Front corner of a toy police car, and upper half of the robot's right shin. x from nose, y from middle, z up; mm.

- Lower shin shell: joint at z 27; box x 25.1–56, y 0.3–38.6. Screws 2.3 × 8 from below at (49.3, 12.6) and (34, 33.7), joint faces at z 20.1.
- Leg rail: y 3.9–22, top z 23.8, slides 12 along x; its 5.1 wide slot surrounds the first screw. Behind x 43.5 it carries the knee's arm, y 4–7.8, which rises to z 26.8 inside the box.
- Hood's hinge arm: y 19.8–22.6, above z 35.8. The leg must not move outward past it under 38 N.
- Cabin hook: x 50.8–55, inner face y 32.8, barb 0.6 inward at z 30–33; releases at 3.5 N.
- Thigh's nose: x 56.5–60.9, y 22.4–26.6, top z 22; it must block the knee.
- Headlamp: lies in the surface, peg 2 at (21, 37).
- Mirror peg: 4.4 along y at x 68.5, z 42.4.
- Tyre: radius 18 at x 50, z 18.

Many neighbours meet here, so I want one piece that draws straight up: ABS, injection moulded, with a single side pin for the mirror's socket. The skin is 2 mm. A flat lid at z 34.6 closes the shin's box under the hood.

From the lid, ribs reach down to 0.1 above the rail and keep it on its bed. Two 4.8 bosses take the screws; the first stands in the rail's slot and so ends the 12 mm travel.

A tab on the lid, 8 long, 2.2 thick and 4 high, stands 0.3 inside the hood's arm. With 38 N at its very tip it sees 24 MPa at the root. A slot in the lid with a ledge catches the cabin's barb. A 3 mm thick heel reaches back over the thigh's nose and blocks the knee.

The lamp gets a pocket 0.9 deep. A lip 1.8 wide edges the wheel arch.

The part in CadQuery (millimetres):

```python
"""Right fender."""

import math
import cadquery as cq

WALL, RIB = 1.8, 1.5
DRAFT, LEAST_DRAFT = 0.8, 0.6
SEAM = 0.4                  # between panels that move apart
SPLIT = 0.3                 # from the middle of the car to each leg and wing
PLAY = 0.1
PILOT_D = 1.9
BOSS_D = 4.8
SPIGOT = 0.8
FRONT_ARCH = (51, 18, 20.3)
ARCH_LIP = 1.8
MID = 22                    # z of the middle plane of rail and thigh
ANKLE = (20, 24)
KNEE_TAB_X, KNEE_TAB_Y = 60.5, (22.8, 25.8)
LID_TAB, LID_TAB_H = (41, 49, 17.4, 19.6), 4        # x from, to; y from, to
HOOK_SIDE, HOOK_Y, HOOK_T = [(50.8, 48), (52.8, 29.8), (55, 29.8), (55.2, 48)], 32.8, 1.8
HOOD_EDGE = [(6, 21), (17, 23.6, 100), (31, 25.4, 150), (44, 26.5)]
COWL_EDGE = [(48.5, 32.8), (53.5, 38.6), (60, 40.3), (78, 40.5)]     # where the cabin meets the fender
FENDER_ROWS = [
    (4, (19, 26.9), (25, 26.7), (33, 26), (38, 25), (39, 21)),
    (9, (19, 29.2), (27, 29.5), (36.2, 28.5), (40.6, 27.8), (41.3, 21.5)),
    (23, (19, 36.8), (32, 37.7), (41.6, 37.3), (44.6, 34.3), (45.4, 23)),
    (42, (19, 41.9), (38.9, 45.6), (46.8, 46.6), (47.6, 43.6), (48.3, 23)),
    (60, (19, 42.4), (42.1, 48.1), (47.1, 47.3), (47.8, 43.1), (48.6, 23)),
    (74, (19, 42.2), (41.7, 46.2), (45.6, 44.7), (47.6, 41.2), (48.4, 23)),
    (79, (19, 42), (41.5, 45.6), (45, 44), (47.6, 41), (48.4, 23))]
NOSE_EDGE = [(33, 52), (13, 40), (6, 25.5)]
FRONT_DOOR_SEAM = [(73.6, 8), (74, 25), (76.8, 36.5), (77.3, 39.6), (74, 47), (74, 55)]
SHIN_SEAM, SILL_SEAM = 27, [(59.5, 20), (60, 32), (78, 39.6), (78, 20)]     # fender above, shin below
LAMP_PLAN = [(11.4, 31.8), (11.4, 29.4), (15, 30.4), (26, 36.2), (35, 42.4), (36, 44.6), (27, 43.7), (19, 42.3)]
LAMP_BEZEL = [(10, 30.3), (12.5, 30.3), (20.5, 41.6), (16.8, 40.6)]
LAMP_PEG, LAMP_PEG_D, LAMP_DEPTH = (21, 37), 2, 0.9
MIRROR_PEG, MIRROR_PEG_D, MIRROR_SOCKET_Y = (68.5, 42.4), 4.4, 42.6
ANKLE_R = 5
SHIN_BOX = (ANKLE[0] + ANKLE_R + PLAY, 56, SPLIT, 38.6)     # x from, to; y from, to
SHIN_LID = 34.6
LID_VENTS = (30, 34, 38)
RAIL_Y = (3.9, 22)
RAIL_T = 3.6
RAIL_RIBS = (33, 39.8)
SHIN_BED = MID - RAIL_T / 2 - PLAY          # the rail slides on it
SHIN_SCREWS = [(49.3, 12.6), (34, 33.7)]    # the first stands in the rail's slot and ends its travel
THIGH_IN = 8


def spot(u, v, level, axis):
    """The point (u, v) of a sketch across that axis: (x, y) across z, (x, z) across y."""
    return cq.Vector(u, v, level) if axis == "z" else cq.Vector(u, level, v)


def outline(points, level, axis="z", inset=0):
    """A closed sketch through points (u, v) or (u, v, corner radius), moved in by inset."""
    flat = [cq.Vector(*p[:2]) for p in points]
    hand = math.copysign(1, sum(a.cross(b).z for a, b in zip(flat, flat[1:] + flat[:1])))
    corners = []
    for k, p in enumerate(points):
        a, b = (flat[k] - flat[k - 1]).normalized(), (flat[(k + 1) % len(flat)] - flat[k]).normalized()
        at = flat[k] + cq.Vector(-a.y - b.y, a.x + b.x) * (hand * inset / (1 + a.dot(b)))
        if len(p) == 2:
            corners.append([at])
            continue
        turn, radius = math.acos(a.dot(b)), max(p[2] - inset * math.copysign(1, hand * a.cross(b).z), 0.1)
        leg = radius * math.tan(turn / 2)
        corners.append([at - a * leg, at + (b - a).normalized() * (radius * (1 / math.cos(turn / 2) - 1)), at + b * leg])
    corners = [[spot(p.x, p.y, level, axis) for p in corner] for corner in corners]
    edges = []
    for corner, following in zip(corners, corners[1:] + corners[:1]):
        if len(corner) > 1:
            edges.append(cq.Edge.makeThreePointArc(*corner))
        edges.append(cq.Edge.makeLine(corner[-1], following[0]))
    return cq.Wire.assembleEdges(edges)


def lean(depth, draft=DRAFT):
    return abs(depth) * math.tan(math.radians(draft))


def prism(points, start, end, axis="z", draft=DRAFT, inset=0, bevel=0):
    """A sketch at start, extruded to end: it narrows by draft (grows, if negative), and its far edge has a bevel."""
    knee = end - math.copysign(bevel, end - start)
    levels = [(start, inset), (knee, inset + lean(knee - start, draft))]
    if bevel:
        levels.append((end, levels[1][1] + bevel))
    return cq.Workplane(obj=cq.Solid.makeLoft([outline(points, level, axis, by) for level, by in levels], True))


def post(at, d, start, end, axis="z", draft=0):
    """A round post or bore, d across at start."""
    a, b = spot(*at, start, axis), spot(*at, end, axis)
    if draft:
        solid = cq.Solid.makeCone(d / 2, d / 2 - lean(end - start, draft), abs(end - start), a, b - a)
    else:
        solid = cq.Solid.makeCylinder(d / 2, abs(end - start), a, b - a)
    return cq.Workplane(obj=solid)


def rect(u0, u1, v0, v1):
    return [(u0, v0), (u1, v0), (u1, v1), (u0, v1)]


def shifted(points, du=0, dv=0):
    return [(p[0] + du, p[1] + dv, *p[2:]) for p in points]


def fender_skin(inset=0):
    """The solid under the skin, lofted through its rows and sunk by inset."""
    rows, creases = FENDER_ROWS, (0, 1, 4)
    grid, wires = [[cq.Vector(*p) for p in row[1:]] for row in rows], []
    for i, row in enumerate(grid):
        before, after = max(i - 1, 0), min(i + 1, len(grid) - 1)
        normals = [cq.Vector(a.y - b.y, b.x - a.x).normalized() for a, b in zip(row, row[1:])]
        points = []
        for k, p in enumerate(row):
            a, b = normals[max(k - 1, 0)], normals[min(k, len(normals) - 1)]
            slope = (grid[after][k] - grid[before][k]).dot((a + b).normalized()) / (rows[after][0] - rows[before][0])
            p = p - (a + b) * (inset * math.hypot(1, slope) / (1 + a.dot(b)))
            points.append(cq.Vector(rows[i][0], p.x, p.y))
        foot = [cq.Vector(p.x, p.y, -inset) for p in (points[-1], points[0])]
        close = [points[-1], *foot, points[0]]
        edges = [cq.Edge.makeBezier(points[a:b + 1]) for a, b in zip(creases, creases[1:])]
        edges += [cq.Edge.makeLine(a, b) for a, b in zip(close, close[1:])]
        wires.append(cq.Wire.assembleEdges(edges))
    return cq.Workplane(obj=cq.Solid.makeLoft(wires))


def beyond(y, start, end):
    """All that lies outside y, with draft from the level start to the level end."""
    return prism(rect(-10, 220, y, 70), start, end, draft=LEAST_DRAFT)


def across(points, start=-60, end=60):
    """A side view (x, z), cut straight across the car."""
    return prism(points, start, end, "y", draft=0)


def arch(x, z, radius):
    """A wheel arch's side view; its legs spread, so that it draws downward."""
    spread, top = lean(z, 4), radius - lean(radius, 4)
    return [(x - radius - spread, 0), (x - top, z + radius, radius - 0.1), (x + top, z + radius, radius - 0.1), (x + radius + spread, 0)]


def rib(points, top, root):
    """A rib that thickens from its top to its root."""
    return prism(points, top, root, draft=-LEAST_DRAFT)


def screw_pilot(at, seam, root):
    way = math.copysign(1, root - seam)
    return post(at, PILOT_D, seam - way, root - way * 0.2, draft=0.55)


def boss(at, seam, root, under=None):
    """A screw boss from the shell at root to the seam, which its spigot passes; the pilot is cored down to the wall.
    Where the skin slopes, the solid given as under trims the stem."""
    way = math.copysign(1, root - seam)
    stem = post(at, BOSS_D, seam - way * SPIGOT, root + way * (6 if under else 0.6), draft=-DRAFT)
    if under:
        stem = stem.intersect(under)
    return stem.cut(screw_pilot(at, seam, root))


def notch(inner):
    return rect(HOOK_SIDE[0][0] - 0.2, SHIN_BOX[1] + 1, inner, HOOK_Y + HOOK_T + 1.1)


def make_fender_right():
    x0, x1, y0, y1 = SHIN_BOX
    lid = rect(x0, x1, y0, y1)
    inner_edge = [*shifted(HOOD_EDGE[:-1], 0, SEAM), *shifted(HOOD_EDGE[-1:], 0, SEAM + 0.2), *shifted(COWL_EDGE, -0.2, SEAM)]
    room = [*inner_edge, (90, 41), (90, 56), (33, 56), *NOSE_EDGE[1:]]
    rail_ribs = [(x, RAIL_Y[0] + PLAY) for x in RAIL_RIBS] + [(x1 - WALL - 0.3, THIGH_IN + 0.3)]
    heel = [(x1 - 1, SHIN_SEAM), (x1 - 1, SHIN_LID - 1.6), (x1 + 0.2, SHIN_LID - 1.6), (KNEE_TAB_X, SHIN_SEAM + 1), (KNEE_TAB_X - 0.1, MID + 0.8), (KNEE_TAB_X - 1.3, MID + PLAY),
            (x1 + 0.3, MID + PLAY), (x1 + 0.2, SHIN_SEAM)]

    fender = fender_skin().intersect(prism([*inner_edge, (78, 52), *NOSE_EDGE], SHIN_SEAM, 52, draft=LEAST_DRAFT))
    arch_lip = (
        fender_skin(-0.5)
        .intersect(prism(arch(*FRONT_ARCH), 44, 52, "y", draft=0, inset=-ARCH_LIP))
        .intersect(across(rect(20, 80, SHIN_SEAM, 50)))
    )
    fender = fender.union(arch_lip)
    fender = fender.union(prism(lid, SHIN_SEAM, SHIN_LID, bevel=1.2))     # the shin's lid, under the hood

    hollow = (
        fender_skin(2)
        .intersect(prism(room, SHIN_SEAM - 1, 52, draft=LEAST_DRAFT, inset=RIB))
        .union(prism(lid, SHIN_SEAM - 1, SHIN_LID - WALL, inset=WALL))
    )
    fender = fender.cut(hollow)
    for view in (arch(*FRONT_ARCH), SILL_SEAM):
        fender = fender.cut(across(view).intersect(beyond(y1 + PLAY, 20, 45)))
    fender = fender.cut(across([*shifted(FRONT_DOOR_SEAM, -SEAM / 2), (90, 55), (90, 8)]))

    fender = (
        fender
        .cut(prism(LAMP_PLAN, 48, 24, draft=LEAST_DRAFT).cut(fender_skin(LAMP_DEPTH)))
        .cut(post(LAMP_PEG, LAMP_PEG_D + PLAY, 25, 45))
        .cut(prism(LAMP_BEZEL, 48, 24, draft=LEAST_DRAFT).cut(fender_skin(0.4)))
    )

    cheeks = prism(rect(x1 - 3, KNEE_TAB_X + 2, *KNEE_TAB_Y), SHIN_LID - 1, MID - 1, draft=LEAST_DRAFT)
    fender = fender.union(across(heel).intersect(cheeks))     # it locks the knee
    fender = fender.union(prism(rect(*LID_TAB), SHIN_LID - 0.5, SHIN_LID + LID_TAB_H, bevel=0.6))

    # the catch of the cabin's hook
    fender = (
        fender
        .cut(prism(notch(HOOK_Y - 0.15), SHIN_LID + 0.5, SHIN_LID - WALL - 0.2))
        .cut(prism(notch(HOOK_Y - 1.3), SHIN_SEAM - 1, SHIN_LID - WALL))
    )

    fender = (
        fender
        .union(boss(SHIN_SCREWS[0], SHIN_BED, SHIN_LID - WALL))
        .union(boss(SHIN_SCREWS[1], SHIN_BED, 38, under=fender_skin(1.4)))
    )
    for x, y in rail_ribs:    # they hold the rail down
        fender = fender.union(rib(rect(x, x + RIB, y, RAIL_Y[1] - 0.3), 2 * MID - SHIN_BED, SHIN_LID - 1.4))
    for x in LID_VENTS:
        fender = fender.cut(prism(rect(x, x + 2, 4, 19), SHIN_LID + 1, SHIN_LID - 0.6))

    return fender.cut(post(MIRROR_PEG, MIRROR_PEG_D + PLAY, MIRROR_SOCKET_Y, 55, "y"))


result = make_fender_right()
```
